- Keeps a steady clamp on the pivot of hair-cutting shears, and makes the tension nut click and stay put.
- Datum: pivot axis on the fixed half's outer face; x toward the handle.
- Below: a steel land, 10 mm wide and flat over the middle 8.6 mm, with a 2.4 mm hole at x = 13.2, about 2.5 mm deep. At x = -6 the land drops away to the blade's face. The spring may not turn on the land.
- Through it: a 3 mm screw that doesn't rotate.
- Above: a 9.2 mm nut with twelve conical dimples on a 3 mm radius, each 0.3 mm deep with 30° flanks. The nut drops 0.029 mm a click.
- Force: 16 N at the normal setting, 2 to 3 N more for each click if the blades were rigid. They give a little, so the four clicks in reserve end near 23 N. It must press squarely on the nut.
- Turned by bare fingers; oil, wet hair and disinfectant.
- Annual need: 10,000.

Two to three newtons in 0.029 mm means a rate near 90 N/mm. A strip of 0.4 mm, about 7 mm wide on average, resting 5.3 mm ahead of the screw and 12.7 mm behind it, gives 3EIL / a²b², about 90 N/mm.

It is stainless 420, pierced and bent in a progressive die, then hardened and spring tempered. The nose slopes down at 11° and the tail bends down, which leaves an arch of 0.45 mm. Two shoulders at the tail stand on the land, while a 1.8 mm peg between them enters the hole and stops rotation.

Two pips, 0.3 mm high, sit on the 3 mm radius, one each side of the screw, so the nut is loaded squarely. They enter the dimples by 0.13 mm, and the leaf must give that much at each click. At the tightest setting this means about 34 N and 850 MPa across the section at the 3.2 mm hole, with an estimated 1,200 MPa at its rim: high, and to be tested.

The part in CadQuery (millimetres):

```python
"""Leaf spring, drawn free. Its flat underside is on z = 0: the nose and the tail's shoulders stand on the land, at z = -0.45."""

from math import acos, cos, degrees, radians, sin, tan
import cadquery as cq

THICK = 2.8  # of the pivot land; here it only sizes the boxes that cut the shoulders
LEAF_T, LEAF_BEND_R, LEAF_HOLE_D = 0.4, 0.75, 3.2
LEAF_ARCH = 0.45
SHOULDER_ANGLE = degrees(acos(1 - LEAF_ARCH / LEAF_BEND_R))  # the tail's shoulders end so far round its coined bend
NOSE_X, NOSE_BEND_X, NOSE_ANGLE = -5.4, -3, 11
PEG_X = 13.2
PEG_W, PEG_L = 1.8, 1.5
LEAF_SIDE = [(NOSE_X, 1.5), (-4, 3.1), (-2, 4), (1.5, 4.4), (6, 4.2), (10, 3.3), (12, 2.4), (PEG_X, 1.5)]
PIP_AT, PIP_ANGLE, PIP_D, PIP_H = 3, 90, 0.6, 0.3  # one each side of the screw, so the nut bears squarely
REACH = 100  # a cut this long runs clear of the piece

slope = radians(NOSE_ANGLE)
nose = (NOSE_BEND_X - LEAF_ARCH / tan(slope), -LEAF_ARCH)
tail_x, peg_z = PEG_X - LEAF_T, -LEAF_BEND_R - PEG_L
bend = LEAF_BEND_R * tan(slope / 2)  # from the nose bend's corner to each end of its arc
bend_start = (NOSE_BEND_X - bend * cos(slope), -bend * sin(slope))
rise = (-LEAF_T * sin(slope), LEAF_T * cos(slope))  # through the nose, from its underside to its top

leaf = (
    cq.Workplane("XZ")
    .moveTo(*nose)
    .lineTo(*bend_start)
    .tangentArcPoint((NOSE_BEND_X + bend, 0), relative=False)
    .lineTo(tail_x - LEAF_BEND_R, 0)
    .tangentArcPoint((tail_x, -LEAF_BEND_R), relative=False)
    .lineTo(tail_x, peg_z)
    .lineTo(PEG_X, peg_z)
    .lineTo(PEG_X, -LEAF_BEND_R)
    .tangentArcPoint((tail_x - LEAF_BEND_R, LEAF_T), relative=False)
    .lineTo(NOSE_BEND_X + bend, LEAF_T)
    .tangentArcPoint((bend_start[0] + rise[0], bend_start[1] + rise[1]), relative=False)
    .lineTo(nose[0] + rise[0], nose[1] + rise[1])
    .close()
    .extrude(REACH, both=True)
)

# the shield
shield = (
    cq.Workplane("XY")
    .moveTo(NOSE_X, 0)
    .lineTo(*LEAF_SIDE[0])
    .spline(LEAF_SIDE[1:], includeCurrent=True)
    .lineTo(PEG_X, 0)
    .mirrorX()
    .moveTo(0, 0)
    .circle(LEAF_HOLE_D / 2)
    .extrude(REACH, both=True)
)
leaf = leaf.intersect(shield)

# the peg, between two shoulders
shoulders = (
    cq.Workplane("XY")
    .transformed(offset=(tail_x - LEAF_BEND_R, 0, -LEAF_BEND_R), rotate=(0, SHOULDER_ANGLE, 0))
    .rarray(1, PEG_W + THICK, 1, 2)
    .box(THICK, THICK, THICK, centered=(False, True, True))
)
leaf = leaf.cut(shoulders)

# two embossed pips
pip = cq.Solid.makeCone(PIP_D / 2 + PIP_H, PIP_D / 2, PIP_H)
pips = cq.Workplane("XY").polarArray(PIP_AT, PIP_ANGLE, 360, 2).eachpoint(lambda loc: pip.moved(loc))
leaf = leaf.union(pips.translate((0, 0, LEAF_T))).cut(pips)

result = leaf
```
